We need the front end piece of a 60 mm servo motor, 20,000 a year. It carries the front bearing and bolts the motor to a machine. Measure from the mounting face.

- Machine: 60 mm square face, 50 h7 register 2 mm high, four M5 bolts on a 70 mm circle with their heads behind the corners.
- Bearing 6202 (15 × 35 × 11): front face 5 mm behind; hold it both ways.
- Seal carrier, pressed in from the front: hub 30.07 mm, seating 0.5 mm in front of the face; above that it is 46.5 mm wide, and from 2.1 to 3 mm in front of the face it is a 49 mm disc, which must clear the register's end.
- Housing: starts 9 mm behind, bore 53 mm; the joint must keep out splashes.
- Four M3 cap screws at x ±15.5, y ±26 clamp the motor; their heads stay below the face.
- Winding: starts 20.3 mm behind.

The bearing brings 252 N across and 128 N forward. Motor torque peaks at 1.91 N m.

The flange must hold bearing, register and housing on one axis, and carry the load into the machine. At this volume I die-cast it in A380, turn its fits and faces, and drill it.

The bearing's forward load goes into a solid shoulder, where the bore steps from 35 to 30 mm. A circlip in a 37 mm groove holds it the other way. The hub ends at 18.7 mm, 1.6 mm short of the winding.

A deep ring-shaped pocket parts the hub from the 52.97 mm spigot, so neither becomes a thick lump that would shrink into pores. Four blind cores at the sides do the same there. The spigot has a groove for a 1 mm O-ring, squeezed by 22%.

The corners are 7 mm thick for the bolts. The M3 heads sit in notches 3.5 mm deep, which leaves them 0.5 mm below the face and 5.5 mm of metal under them. The notches open to the edge, and their sides are drafted.

CAD program (build123d, mm):

```python
"""Front flange."""

from functools import cache
from math import cos, radians, sin, tan
from build123d import *

FRAME, FRAME_R = 60, 5
PILOT_D, PILOT_H = 49.99, 3  # 50 h7, the register of a 60 mm servo flange
DISC_T = 0.9
REGISTER_H = PILOT_H - DISC_T - 0.1
BOLT_PCD, BOLT_D = 70, 5.5  # for four M5 bolts
FLANGE_EAR = 7
FLANGE_L = 9
FLAT_W = 39  # the flat sides, between the corner reliefs
TIE_X, TIE_Y, TIE_SEAT, NOTCH_W = 15.5, 26, -3.5, 7
TIES = [(sx * TIE_X, sy * TIE_Y) for sx in (1, -1) for sy in (1, -1)]
RECESS_D, RECESS_Z = 47.5, 0.5  # under the disc
STOCK = 0.5  # on the faces of castings that are machined
DRAFT_OUT, DRAFT_IN = 1.5, 3  # die castings
CLEAR = {2.5: 2.9, 3: 3.4, 4: 4.5}  # clearance holes
FRONT_OD = 35
FRONT_W = 11
FRONT_Z = -5
CARRIER_BORE = 30
HUB_D, HUB_END, POCKET_D, POCKET_Z = 41, -18.7, 48, -4  # the flange's bearing hub
FLANGE_CORE_D, FLANGE_CORE_L = 3.6, 7  # blind holes that core out its thick places from behind
CLIP_GROOVE_D, CLIP_GROOVE_W = 37, 1.6  # DIN 472 for a 35 bore
FRONT_SEAT = 53
FRONT_SPIGOT_L = 4
SPIGOT_PLAY = 0.03
ORING_DEPTH, ORING_W, ORING_LAND = 0.78, 1.3, 0.7  # for 1 mm cord


def slope(degrees):
    return tan(radians(degrees))


def outline(corners):
    """A sketch through corners (x, y) or (x, y, radius)."""
    with BuildSketch(mode=Mode.PRIVATE) as sketch:
        with BuildLine():
            Polyline([c[:2] for c in corners], close=True)
        make_face()
        for radius in {c[2] for c in corners if len(c) > 2 and c[2]}:
            spots = [Vector(*c[:2]) for c in corners if c[2:] == (radius,)]
            fillet([v for v in sketch.vertices() if any((Vector(v) - s).length < 1e-4 for s in spots)], radius)
    face = sketch.sketch_local.face()
    return face if face.normal_at().Z > 0 else -face


def turned(profile):
    """The section (r, z) of a round body, to revolve about z."""
    return Plane.XZ * outline(profile)


def rod(d, length, at, along=(0, 0, 1), draft=0):
    """A cylinder, or with draft a cone that narrows, from a point along a direction."""
    plane = Plane(at, z_dir=along)
    return Solid.make_cone(d / 2, d / 2 - length * slope(draft), length, plane) if draft else Solid.make_cylinder(d / 2, length, plane)


def rectangle(u, v, width, height, radius=0):
    return [(u + su * width / 2, v + sv * height / 2, radius) for su, sv in ((-1, -1), (1, -1), (1, 1), (-1, 1))]


F, E = FRAME / 2, FLAT_W / 2
BOLTS = [(BOLT_PCD / 2 * cos(radians(a)), BOLT_PCD / 2 * sin(radians(a))) for a in (45, 135, 225, 315)]
FRONT_BACK = FRONT_Z - FRONT_W
FRONT_SPIGOT_END = -FLANGE_L - FRONT_SPIGOT_L


def spigot(d, root, end):
    """The section of a spigot with its O-ring groove and lead-in, from its root to its end."""
    r, way = (d - SPIGOT_PLAY) / 2, 1 if end > root else -1
    a, b, floor = root + way * ORING_LAND, root + way * (ORING_LAND + ORING_W), d / 2 - ORING_DEPTH
    return [(r, root), (r, a), (floor, a), (floor, b), (r, b), (r, end - way * 0.3), (r - 0.3, end)]


@cache
def tie_notches():
    """The room for the tie screws' heads, open to the flange's face and edge."""
    with BuildPart() as part:
        with BuildSketch(Plane.XY.offset(TIE_SEAT)):
            with Locations(*[(x, y + (5 if y > 0 else -5)) for x, y in TIES]):
                SlotCenterToCenter(10, NOTCH_W - 0.4, rotation=90)
        extrude(amount=STOCK - TIE_SEAT, taper=-DRAFT_IN)
    return part.part


@cache
def flange_casting():
    """Parted at the mounting face."""
    back, pilot, end = -FLANGE_L - STOCK, PILOT_D / 2 + STOCK, FRONT_SPIGOT_END - STOCK
    lean = slope(DRAFT_IN)
    with BuildPart() as part:
        extrude(Plane.XY.offset(STOCK) * outline(rectangle(0, 0, FRAME, FRAME, FRAME_R)), back - STOCK, taper=DRAFT_OUT)
        with BuildSketch(Plane.XY.offset(-FLANGE_EAR)):
            for k in range(4):
                add(outline([(F + 2, E), (F + 2, F + 2), (E, F + 2), (E, 22.8, 2), (22.8, E, 2)]).rotate(Axis.Z, 90 * k))
        extrude(amount=-FLANGE_L / 3, taper=-DRAFT_OUT, mode=Mode.SUBTRACT)
        revolve(turned([(0, STOCK), (pilot + 0.1, STOCK), (pilot, REGISTER_H + STOCK), (0, REGISTER_H + STOCK)]), Axis.Z)
        revolve(turned([(0, back), (FRONT_SEAT / 2 + STOCK + 0.1, back), (FRONT_SEAT / 2 + STOCK, end), (0, end)]), Axis.Z)
        revolve(turned([(HUB_D / 2 + (POCKET_Z - HUB_END) * lean, POCKET_Z, 0.8), (POCKET_D / 2, POCKET_Z, 0.8),
                        (POCKET_D / 2 + (POCKET_Z - end) * lean, end), (HUB_D / 2 + (end - HUB_END) * lean, end)]), Axis.Z, mode=Mode.SUBTRACT)
        revolve(turned([(0, end), (HUB_D / 2 + (end - HUB_END) * lean, end), (HUB_D / 2 - STOCK * lean, HUB_END - STOCK), (0, HUB_END - STOCK)]), Axis.Z)
        seat, bore = FRONT_OD / 2 - 0.3, CARRIER_BORE / 2 - 0.3
        revolve(turned([(0, REGISTER_H + STOCK), (RECESS_D / 2 - 0.3, REGISTER_H + STOCK), (RECESS_D / 2 - 0.5, RECESS_Z + STOCK, 0.8), (bore - 0.3, RECESS_Z + STOCK),
                        (bore, FRONT_Z - STOCK), (seat - 0.6, FRONT_Z - STOCK, 0.8), (seat, HUB_END - STOCK), (0, HUB_END - STOCK)]), Axis.Z, mode=Mode.SUBTRACT)
        add(tie_notches(), mode=Mode.SUBTRACT)
        add([rod(FLANGE_CORE_D, FLANGE_CORE_L, (y, x, back), draft=DRAFT_IN) for x, y in TIES], mode=Mode.SUBTRACT)
    return part.part


FLANGE_FRONT = [(FRAME, 0), (PILOT_D / 2, 0), (PILOT_D / 2, REGISTER_H - 0.3), (PILOT_D / 2 - 0.3, REGISTER_H), (RECESS_D / 2, REGISTER_H), (RECESS_D / 2, RECESS_Z)]
FLANGE_BORE = [(CARRIER_BORE / 2 + 0.4, RECESS_Z), (CARRIER_BORE / 2, RECESS_Z - 0.4), (CARRIER_BORE / 2, FRONT_Z), (FRONT_OD / 2, FRONT_Z), (FRONT_OD / 2, FRONT_BACK),
               (CLIP_GROOVE_D / 2, FRONT_BACK), (CLIP_GROOVE_D / 2, FRONT_BACK - CLIP_GROOVE_W), (FRONT_OD / 2, FRONT_BACK - CLIP_GROOVE_W),
               (FRONT_OD / 2, HUB_END + 0.4), (FRONT_OD / 2 + 0.4, HUB_END)]

with BuildPart() as part:
    add(flange_casting())
    section = FLANGE_FRONT + FLANGE_BORE + [(HUB_D / 2 + 1, HUB_END), (HUB_D / 2 + 1, FRONT_SPIGOT_END)]
    section += spigot(FRONT_SEAT, -FLANGE_L, FRONT_SPIGOT_END)[::-1] + [(FRAME, -FLANGE_L)]
    revolve(turned(section), Axis.Z, mode=Mode.INTERSECT)
    with Locations(*BOLTS):
        CounterSinkHole(BOLT_D / 2, BOLT_D / 2 + 0.4, counter_sink_angle=90)
    with Locations(*TIES):
        Hole(CLEAR[3] / 2)

result = part.part
```
